At the top of a vertical slide, one piece holds both the screw's fixed bearings and the motor that drives it by belt. Zero is the middle of the channel's back; y is left, z forward. The channel end has M4 threads at (±25, 6) and (±25, 30) and 4 mm dowels at (±25, 18). The screw is at (0, 39), in a 22 x 14 mm bearing pair under a cap with M3 screws 26 x 22 apart, tightened to 0.4 Nm; peak thrust is 510 N. The motor hangs below at (-59.7, 32.7): 40 mm flange, 30 mm pilot, two M4 screws at 45° on a 46 mm circle, shaft 25 long. It must slide 3 mm in and 1 mm out. Pulleys 15 mm tall run just above. M4 stop posts hang at (±24.5, 50). A belt cover takes M3 at (19, 18) and (-76, 7), a front strip M3 at (±14, 56.5), 4 mm above the channel's end. 120 a year.

Bearings and motor share one milled 6061-T6 plate, 113 x 56.5 x 16 mm, so no joint between plates adds to the belt's centre distance; only the motor's two screws, clamped in their slots, hold it.

The 16 mm thickness suits the bearings. Their seat is 13.7 mm deep, so the 14 mm pair stands 0.3 mm proud and the cap clamps it. A shoulder 2.3 mm thick remains below. It bears the cap's clamping as well as the thrust: at 0.4 Nm an M3 screw pulls about 0.4 / (0.2 x 0.003) = 670 N, so four screws and the thrust make 4 x 670 + 510 = 3190 N. The shear stress is 3190 / (π x 22 x 2.3) = 20 MPa, and 6061-T6 yields in shear at about 160 MPa.

That thickness is too much for the motor. With its flange on the underside, the 25 mm shaft would stand only 9 mm above the plate, inside a 15 mm pulley. A recess 9 mm deep lifts the flange, and the shaft then reaches 18 mm and passes right through.

The screw slots are 5 mm wide and allow 4 mm of travel, and the pilot opening is 34 mm, so the motor slides in for the belt and out for tension. A dowel hole and a slot locate the plate on the channel.

The part in build123d (millimetres):

```python
"""Z head plate. Carries the screw's pair of 708 bearings and, in a recess beside them, the motor, whose shaft so reaches through its pulley."""

from math import cos, radians, sin
from build123d import *

UP = (0, 0, 1)
DOWN = (0, 0, -1)
RIGHT = (1, 0, 0)
LEFT = (-1, 0, 0)
BACK = (0, 1, 0)
SIDES = (1, -1)
CUT = Mode.SUBTRACT
Z_TRAVEL = 100
NIP = 0.3  # a fixed bearing stands proud of its seat, so that the cap clamps it
DOWEL_L = 12
DOWEL_DEEP = DOWEL_L / 2 + 0.5
Z_EDGE = 30
Z_SCREW_Z = 39
Z_PLATE_H = 56.5
Z_FOOT_T = 10
Z_HEAD_T = 16
Z_HEAD_Y = -83
Z_CARRIAGE_L = 116
Z_BUFFER_L = 25
Z_OVERRUN = 4
Z_END_ROOM = Z_BUFFER_L + Z_OVERRUN + Z_CARRIAGE_L / 2
Z_LENGTH = Z_TRAVEL + 2 * Z_END_ROOM
Z_PAIR_W = 14
Z_END_SCREWS, Z_BUFFERS = [(y, z) for y in (-25, 25) for z in (6, 30)], [(-24.5, 50), (24.5, 50)]
Z_END_DOWELS = [(-25, 18), (25, 18)]
BELT_CENTRES, BELT_SKEW, BELT_SLACK, BELT_TAKE_UP = 60, 6, 3, 1  # the motor slides in to take the belt, and out to tension it
Z_MOTOR = (-BELT_CENTRES * cos(radians(BELT_SKEW)), Z_SCREW_Z - BELT_CENTRES * sin(radians(BELT_SKEW)))
Z_MOTOR_SUNK = 9
Z_RECESS = (-35, 11)
Z_CAP_PITCH = (26, 22)
Z_STRIP_Y = 14
BELT_COVER_SCREWS = [(19, 18), (-76, 7)]
PITCH = {3: 0.5, 4: 0.7, 5: 0.8, 6: 1, 12: 1.75, 16: 2}
CLEAR = {3: 3.4, 4: 4.5, 5: 5.5, 6: 6.6, 12: 13.5, 16: 18}
CAP_HEAD = {3: (5.5, 2.5), 4: (7, 3), 5: (8.5, 4), 6: (10, 5), 12: (18, 10)}  # head, key
LEAD_IN = 0.5
DOWEL_SLOT = 1


def place(origin, z=UP, x=None):
    """A place whose z, and x if given, point those ways."""
    return Location(Plane(origin, x or (BACK if abs(z[0]) > 0.9 else RIGHT), z))


def grid(across, along):
    return [(a * across / 2, b * along / 2) for a in SIDES for b in SIDES]


def ring(pcd, angles=(45, 135, 225, 315), centre=(0, 0)):
    return [(centre[0] + pcd / 2 * cos(radians(a)), centre[1] + pcd / 2 * sin(radians(a))) for a in angles]


def outline(plane, corners):
    """A sketch through corners (a, b) or (a, b, radius)."""
    with BuildSketch(plane) as sketch:
        Polygon(*[c[:2] for c in corners], align=None)
        for a, b, radius in [c for c in corners if len(c) == 3 and c[2]]:
            fillet(sketch.vertices().sort_by_distance((a, b, 0))[0], radius)
    return sketch.sketch


def prism(axis, start, end, corners, mode=Mode.ADD):
    """Extrudes an outline along an axis; corners are (y, z), (x, z) or (x, y)."""
    plane, way = {"x": (Plane.YZ.offset(start), RIGHT), "y": (Plane.XZ.offset(-start), BACK), "z": (Plane.XY.offset(start), UP)}[axis]
    extrude(outline(plane, corners), amount=end - start, dir=way, mode=mode)


def block(x0, x1, y0, y1, z0, z1, mode=Mode.ADD):
    with Locations(((x0 + x1) / 2, (y0 + y1) / 2, (z0 + z1) / 2)):
        Box(abs(x1 - x0), abs(y1 - y0), abs(z1 - z0), mode=mode)


def boss(points, way, d, length, mode=Mode.ADD):
    with Locations(*[place(p, way) for p in points]):
        Cylinder(d / 2, length, align=(Align.CENTER, Align.CENTER, Align.MIN), mode=mode)


def holes(points, way, d, depth):
    boss(points, way, d, depth, CUT)


def tapped(points, way, d, depth):
    """Blind threads, drilled three pitches deeper."""
    holes(points, way, d, depth)
    holes(points, way, d - PITCH[d], depth + 3 * PITCH[d])


def reamed(points, way, d, depth):
    """Blind H7 dowel holes, drilled a little deeper; each dowel lies shut in between two."""
    holes(points, way, d, depth)
    holes(points, way, d - 0.2, depth + 1)


def hole_and_slot(points, way, d, depth):
    """Goes over a pair of dowels: the hole locates, and the slot, which points at it, clocks the piece whatever their distance."""
    first, second = map(Vector, points)
    reamed([first], way, d, depth)
    with BuildSketch(Plane(second, second - first, way)) as slot:
        SlotCenterToCenter(DOWEL_SLOT, d)
    extrude(slot.sketch, amount=depth, dir=way, mode=CUT)


def counterbored(points, way, d, sunk, depth):
    """Clearance holes for ISO 4762 screws."""
    holes(points, way, CLEAR[d], depth)
    holes(points, way, CAP_HEAD[d][0] + 0.5, sunk)


def seat(point, way, d, depth):
    """A fitting bore with its lead-in."""
    holes([point], way, d, depth)
    with Locations(place(point, way)):
        Cone(d / 2 + LEAD_IN, d / 2, LEAD_IN, align=(Align.CENTER, Align.CENTER, Align.MIN), mode=CUT)


Z_MOTOR_SCREWS = ring(46, (45, 225), Z_MOTOR)  # 40 mm servo: pilot 30, two M4 on 46
Z_MOTOR_SLOTS, SLOT_W = [((y - BELT_TAKE_UP, z), (y + BELT_SLACK, z)) for y, z in Z_MOTOR_SCREWS], 5
Z_STRIP_X = (-Z_FOOT_T / 2, Z_LENGTH + 4)

with BuildPart() as part:
    block(0, Z_HEAD_T, Z_HEAD_Y, Z_EDGE, 0, Z_PLATE_H)
    seat((Z_HEAD_T, 0, Z_SCREW_Z), LEFT, 22, Z_PAIR_W - NIP)
    holes([(0, 0, Z_SCREW_Z)], RIGHT, 18, Z_HEAD_T)
    prism("x", 0, Z_MOTOR_SUNK, [(Z_HEAD_Y, Z_RECESS[1]), (*Z_RECESS, 5), (Z_RECESS[0], Z_PLATE_H), (Z_HEAD_Y, Z_PLATE_H)], CUT)
    holes([(0, Z_MOTOR[0] + (BELT_SLACK - BELT_TAKE_UP) / 2, Z_MOTOR[1])], RIGHT, 30 + BELT_SLACK + BELT_TAKE_UP, Z_HEAD_T)
    with BuildSketch(Plane.YZ), Locations(*[((a[0] + b[0]) / 2, a[1]) for a, b in Z_MOTOR_SLOTS]):
        SlotCenterToCenter(BELT_SLACK + BELT_TAKE_UP, SLOT_W)
    extrude(amount=Z_HEAD_T, mode=CUT)
    hole_and_slot([(0, y, z) for y, z in reversed(Z_END_DOWELS)], RIGHT, 4, DOWEL_DEEP)
    holes([(0, y, z) for y, z in Z_BUFFERS], RIGHT, 4, Z_HEAD_T)
    counterbored([(Z_HEAD_T, y, z) for y, z in Z_END_SCREWS], LEFT, 4, 5, Z_HEAD_T)
    tapped([(Z_HEAD_T, y, Z_SCREW_Z + z) for y, z in grid(*Z_CAP_PITCH)], LEFT, 3, 6)
    tapped([(Z_HEAD_T, y, z) for y, z in BELT_COVER_SCREWS], LEFT, 3, 8)
    tapped([(Z_STRIP_X[1] - Z_LENGTH, s * Z_STRIP_Y, Z_PLATE_H) for s in SIDES], DOWN, 3, 6)

result = part.part
```
